Please design the piece that keeps a ball bearing's outer ring in its housing, inside a small motor. The bearing is 35 mm in outside diameter, and its ring stands 0.15 mm proud of the hub face. Press on the ring only: the bearing's seal lies inside about 30 mm diameter, and a 22 mm shaft collar turns in the middle. The hub face is 56 mm in diameter, with three M4 threads at a radius of 23 mm, 120° apart. The winding's ends begin 7 mm behind the hub face, and screw heads count. In service the shaft is held against the housing floor, away from this piece. A knock in handling can push it the other way with 200 N. The place is dry and warm. Quantity: 10,000 a year.

A flat ring is enough: the bearing stands proud, so the screws pull the plate onto it without any step. That allows one blow in a compound die, from 2 mm galvanised sheet, which needs no further protection in a dry motor.

The 30 mm bore leaves 2.5 mm of overlap on the outer ring and clears the seal and the turning collar. The outside is 57 mm, which leaves 3.25 mm of metal beyond the three 4.5 mm holes.

A 200 N knock puts 67 N on each screw, 5.5 mm outside the bearing's edge. Over a third of that edge, 36.7 mm wide, this bends the plate with 67 × 5.5 / 24.4 = 15 MPa, besides the stress of the 0.15 mm nip. Plate and 4 mm screw heads together stay within the 7 mm.

CAD program (CadQuery, mm):

```python
"""Bearing retainer."""

import math
import cadquery as cq

M4_CLEAR = 4.5
SEAL_OD = 30
HUB_R = 28
RETAINER_T = 2
RETAINER_SCREW_R = 23
TIE_ANGLES = (30, 150, 270)


def on_circle(radius, angle, centre=(0, 0)):
    return centre[0] + radius * math.cos(math.radians(angle)), centre[1] + radius * math.sin(math.radians(angle))


RETAINER_SCREWS = [on_circle(RETAINER_SCREW_R, a) for a in TIE_ANGLES]


retainer = (
    cq.Workplane("XY")
    .circle(HUB_R + 0.5)
    .circle(SEAL_OD / 2)
    .extrude(RETAINER_T)
    .faces(">Z")
    .workplane(origin=(0, 0, RETAINER_T))
    .pushPoints(RETAINER_SCREWS)
    .hole(M4_CLEAR)
)

result = retainer
```
